Six loose 19 mm steel balls, 28 g each, run in oil in this housing and balance a centrifuge rotor at 4,750 rpm. They must roll freely, with their centres at 38 mm radius.

All heights are from the yoke's face, on which the housing stands on a ring 28 to 40 mm across. A 27.97 mm hub passes through, and 10 kN clamps the stack.

The lid comes from the other end. It has an M35 x 1.5 thread from 19 to 25 mm, a 35.94 mm spigot from 28 to 34 mm and a shoulder that lands at 34 mm. Its 94.94 mm spigot spans 53.5 to 58 mm, where its rim begins. Both spigots carry O-rings.

Keep within 55 mm radius, and within 45 mm for the first 20 mm, where bottle caps swing past. 4,000 a year.

At full speed each ball presses on the wall with 0.028 x 0.038 x 497² = 263 N. A dent would hold a ball back, so the housing is 440C, turned from bar, with the track induction-hardened to 58 HRC and ground.

The race is 95 mm across inside and its floor lies at 34 mm. The floor's corner radius is 9 mm, less than the ball's 9.5 mm, so the balls ride on the straight wall and not in the corner. The wall outside them is 2.5 mm thick.

Below the race the body narrows to a 40 mm neck that matches the yoke's seat and stays well clear of the bottle caps. The neck has a 28 mm bore that centres on the hub, with the lid's thread above it.

The rim stops at 57.9 mm, 0.1 mm short of the lid's, so the lid lands on its inner shoulder. Both sealing bores flare by 0.4 mm at the mouth to lead the O-rings in.

The model, in CadQuery:

```python
"""Balancer housing."""

import cadquery as cq

BAL_R, BAL_H, BAL_BORE, NECK_R, NECK_L = 50, 60, 28, 20, 20
RACE_R = 47.5
RACE_Z = 34
RACE_CORNER = 9
SPIGOT_R = 18
SPIGOT_L = 6
LID_THREAD = 35
LID_PITCH = 1.5
LID_THREAD_L = 6
LID_RELIEF_W = 3
SPIGOT_Z = RACE_Z - SPIGOT_L
LID_END = SPIGOT_Z - LID_RELIEF_W - LID_THREAD_L
TAPPED_Z, CORE_Z = LID_END - LID_PITCH, LID_END - 4 * LID_PITCH
SEAM_Z = BAL_H - 2
HOUSING_H = SEAM_Z - 0.1
HOUSING_OUTSIDE = [(NECK_R, 0, 0.5), (NECK_R, NECK_L, 1), (34, NECK_L, 1), (46.5, 36, 1), (BAL_R, 38.5, 1), (BAL_R, HOUSING_H)]


def outline(corners):
    """The face inside an outline, with its corners rounded."""
    points = [c[:2] for c in corners]
    face = cq.Sketch().polygon([*points, points[0]])
    for x, y, radius in (c for c in corners if len(c) == 3):
        face = face.reset().vertices(cq.selectors.NearestToPointSelector((x, y, 0))).fillet(radius)
    return face.reset()


def housing_inside(stock=0):
    race, socket, core, bore, deep = RACE_R - stock, SPIGOT_R - stock, (LID_THREAD - LID_PITCH) / 2, BAL_BORE / 2 - stock, SPIGOT_Z - 1
    return [(race + 0.4, HOUSING_H), (race, SEAM_Z - 1), (race, RACE_Z, RACE_CORNER - stock), (socket + 0.4, RACE_Z), (socket, RACE_Z - 1),
            (socket, deep), (core, deep - 1.2), (core, CORE_Z, 0.5), (bore, CORE_Z), (bore, 0)]


outside = (
    cq.Workplane("XZ")
    .placeSketch(outline([(0, 0), *HOUSING_OUTSIDE, (0, HOUSING_H)]))
    .revolve(360, (0, 0, 0), (0, 1, 0))
)
inside = (
    cq.Workplane("XZ")
    .placeSketch(outline([(0, HOUSING_H), *housing_inside(), (0, 0)]))
    .revolve(360, (0, 0, 0), (0, 1, 0))
)
thread = cq.Workplane("XY", origin=(0, 0, TAPPED_Z)).circle(LID_THREAD / 2).extrude(RACE_Z - TAPPED_Z)

result = outside.cut(inside).cut(thread)
```
